In the base of a small indoor robot, this part holds a scanning lidar level and supports the covers round it; 2,000 are needed a year. From the floor on the centre plane (x left, y rearward, z up), it fits between two steel tabs with inner faces at x ±88.5, spanning y -62 to 12, upright to z 144 and leaning outward above, with M4 screw holes at (y, z) (-54, 121) and (-34, 121) and 4 mm pin holes at (-55, 101) and (-33, 134); column legs pass down at x ±68 to ±88, y -20 to 7. The lidar's foot lies at z 158 on four M3 screws, 61 mm square about y -18, with its cable leaving downward, while shell bosses at (±104, -74) and (±110, 24) and deck ribs at x ±18 and ±52, which run forward past y -120, rest at z 149, and a foot can bring 200 N down on the deck at y -140.

The scan plane must stay level while a foot stands on the deck, so I fold the bracket from one 3 mm S355 sheet, laser cut and zinc plated. Its plate lies at z 146 to 149, and two flanges reach down inside the tabs to z 94.

A tongue 116 mm wide carries the deck's ribs as far forward as y -120. Where the flanges begin, 200 N x 78 mm = 15.6 N m bends a plate 165 mm wide: about 63 MPa. Screws alone could slip in their clearance holes, so two 4 mm pins a side set the angle. They stand 40 mm apart and take up to about 270 N each.

Wings pass in front of and behind the tabs to reach the shell's bosses. Notches back to x ±64 leave the column's legs 4 mm. Standoffs clinched into the plate lift the lidar to z 158, and a 36 mm hole passes its cable.

The model, in FreeCAD:

```python
"""Lidar bracket."""

import math
import FreeCAD as App
import Part
from FreeCAD import Vector

UP = Vector(0, 0, 1)
BACK = Vector(0, 1, 0)
LEFT = Vector(1, 0, 0)
SIDES = (1, -1)  # left, right
LIDAR_Y = -18
STEEL_T = 3
CLEAR = {2: 2.4, 3: 3.4, 4: 4.5, 5: 5.5, 6: 6.6}  # clearance holes, ISO 273
CLINCH_HOLE = {3: 4.2, 4: 5.4, 5: 6.4, 6: 8.7}  # self-clinching nuts and standoffs
DOWEL = (4, 8)  # spring pins, ISO 8752, that set the frame's joints
SPINE_HALF, SPINE_PLAY = 88, 0.5  # its forked legs spring out by this play as their screws are drawn
TAB_X = SPINE_HALF + SPINE_PLAY
BRACKET_Z, BRACKET_Y, BRACKET_FOOT = 146, (-62, -26), 94
BRACKET_BOLTS = [(-54, 121), (-34, 121)]  # y, z
BRACKET_PINS = [(-55, 101), (-33, 134)]  # they level the scan plane and the shell, and take the moment of a foot on the deck
BRACKET_WAIST, BRACKET_TONGUE = TAB_X - 2 * STEEL_T, (58, -120)  # the deck's ribs stand on the tongue
BRACKET_OUTLINE = [(*BRACKET_TONGUE, 6), (BRACKET_TONGUE[0], -83, 6), (111, -83, 5), (111, BRACKET_Y[0] - 4, 3), (BRACKET_WAIST, BRACKET_Y[0] - 4),
                   (BRACKET_WAIST, BRACKET_Y[1]), (64, BRACKET_Y[1], 3), (64, 14, 3), (118, 14, 5), (118, 33, 5)]
SHELL_POSTS = [(104, -74), (110, 24)]
LIDAR_CABLE_D = 36
LIDAR_EARS = [(x, LIDAR_Y + y) for x in (-30.5, 30.5) for y in (-30.5, 30.5)]


def rounded_outline(corners):
    """A face from corners (u, v) or (u, v, radius)."""
    p, runs = [Vector(c[0], c[1], 0) for c in corners], []
    for k, corner in enumerate(corners):
        a, b = (p[k - 1] - p[k]).normalize(), (p[(k + 1) % len(p)] - p[k]).normalize()
        r, half = corner[2] if len(corner) > 2 else 0, a.getAngle(b) / 2
        runs.append([p[k] + a * (r / math.tan(half)), p[k] + (a + b).normalize() * (r / math.sin(half) - r), p[k] + b * (r / math.tan(half))] if r else [p[k]])
    edges = []
    for run, following in zip(runs, runs[1:] + runs[:1]):
        if len(run) == 3:
            edges.append(Part.Arc(*run).toShape())
        if (run[-1] - following[0]).Length > 1e-6:
            edges.append(Part.LineSegment(run[-1], following[0]).toShape())
    return Part.Face(Part.Wire(edges))


def both_sides(half):
    """An outline's corners from those of its left half."""
    return [*half, *((-c[0], *c[1:]) for c in half[::-1] if c[0])]


def mirrored(spots):
    return [(k * p[0], *p[1:]) for p in spots for k in SIDES]


def bend(centre, start, end, t):
    """The section of a bend in sheet of thickness t, with an inside radius of t, about a centre from one direction to another."""
    inner, outer = [[centre + way * r for way in (start, (start + end).normalize(), end)] for r in (t, 2 * t)]
    return Part.Face(Part.Wire([
        Part.Arc(*inner).toShape(),
        Part.LineSegment(inner[2], outer[2]).toShape(),
        Part.Arc(*outer).toShape(),
        Part.LineSegment(outer[0], inner[0]).toShape(),
    ]))


def flange(ys, root, tip, r):
    """The side view (y, z) of a folded flange, with two round corners at its free edge."""
    return rounded_outline([(ys[0], root), (ys[1], root), (ys[1], tip, r), (ys[0], tip, r)])


def sheet(outline, holes, t):
    """A flat sheet on XY, with holes given as (spots, diameter)."""
    drills = [Part.makeCylinder(d / 2, t + 2, Vector(u, v, -1)) for spots, d in holes for u, v in spots]
    return outline.extrude(UP * t).cut(drills)


t, (y0, y1) = STEEL_T, BRACKET_Y
fold = bend(Vector(BRACKET_WAIST, y0, BRACKET_Z - t), UP, LEFT, t).extrude(BACK * (y1 - y0))
folds = [fold, fold.mirror(Vector(0, 0, 0), LEFT)]

tabs = []
for x in (TAB_X - t, -TAB_X):
    tab = sheet(flange(BRACKET_Y, BRACKET_Z - t, BRACKET_FOOT, 4),
                [(BRACKET_BOLTS, CLINCH_HOLE[4]), (BRACKET_PINS, DOWEL[0])], t)
    # x, y, z of the flat sheet become y, z, x
    tab.Placement = App.Placement(Vector(x, 0, 0), App.Rotation(Vector(1, 1, 1), 120))
    tabs.append(tab)

plate = sheet(rounded_outline(both_sides(BRACKET_OUTLINE)),
              [(mirrored(SHELL_POSTS), CLEAR[3]), (LIDAR_EARS, CLINCH_HOLE[3]), ([(0, LIDAR_Y)], LIDAR_CABLE_D)], t)
plate.translate(UP * BRACKET_Z)

result = plate.multiFuse(folds + tabs).removeSplitter()
Part.show(result)
```
